- The fixed, perforated cutting plate of a hand-cranked meat grinder, for medium mince: holes of 6 to 8 mm.
- Interchangeable with trade size 5: 53 mm across, centre hole 9 mm, 3 to 5 mm thick, edge notch 5 mm wide with its floor 22.5 mm from the centre.
- Sits in a 53.3 mm recess; a key 4.6 mm wide stops it turning, against 11.2 N m.
- In front, a ring nut with a 49 mm opening holds the rim.
- Behind, a hardened knife sweeps to radius 22.25 mm, pressed on the face.
- An 8.9 mm pilot turns in the centre hole.
- Meat pushes forward with 1000 N.
- Washed by hand, reground when blunt. 50,000 a year.

The hole rims are cutting edges, so the plate is solid 420 stainless, hardened to about 50 HRC and ground on both faces. Solid strip has no pores to hold juice.

Eighteen holes of 6.8 mm stand in circles of 6 and 12, at radii of 10.6 and 18.7 mm. They reach 22.1 mm from the centre, inside the knife's sweep and the nut's opening, and give about 650 mm² of outlet.

The narrowest web is 2.1 mm. In 4 mm steel that is too slender for punches, so outline and notch are blanked and the holes drilled.

The 4 mm thickness lies mid-range and leaves stock for regrinding. A solid disc of this size would see about 25 MPa at 1000 N. With 2.1 mm of web in each 8.9 mm between holes it is roughly 105 MPa, far below the hardened steel's yield.

CAD program (OpenSCAD, mm):

```openscad
// Plate.

$fn = 96;

plate_d = 53;
plate_bore = 9;
plate_t = 4;
hole_d = 6.8;
hole_circles = [[10.6, 6, 30], [18.7, 12, 15]];  // radius, holes, first angle from the notch
notch_w = 5;
notch_r = 22.5;
notch_l = 10;

module hole_circle(radius, count, first) {
    for (i = [0 : count - 1])
        rotate(first + i * 360 / count)
            translate([radius, 0])
                circle(d = hole_d);
}

module notch() {
    hull()
        for (x = [notch_w / 2, notch_l - notch_w / 2])
            translate([notch_r + x, 0])
                circle(d = notch_w);
}

linear_extrude(height = plate_t)
    difference() {
        circle(d = plate_d, $fn = 192);
        circle(d = plate_bore);

        for (c = hole_circles)
            hole_circle(c[0], c[1], c[2]);

        notch();
    }
```
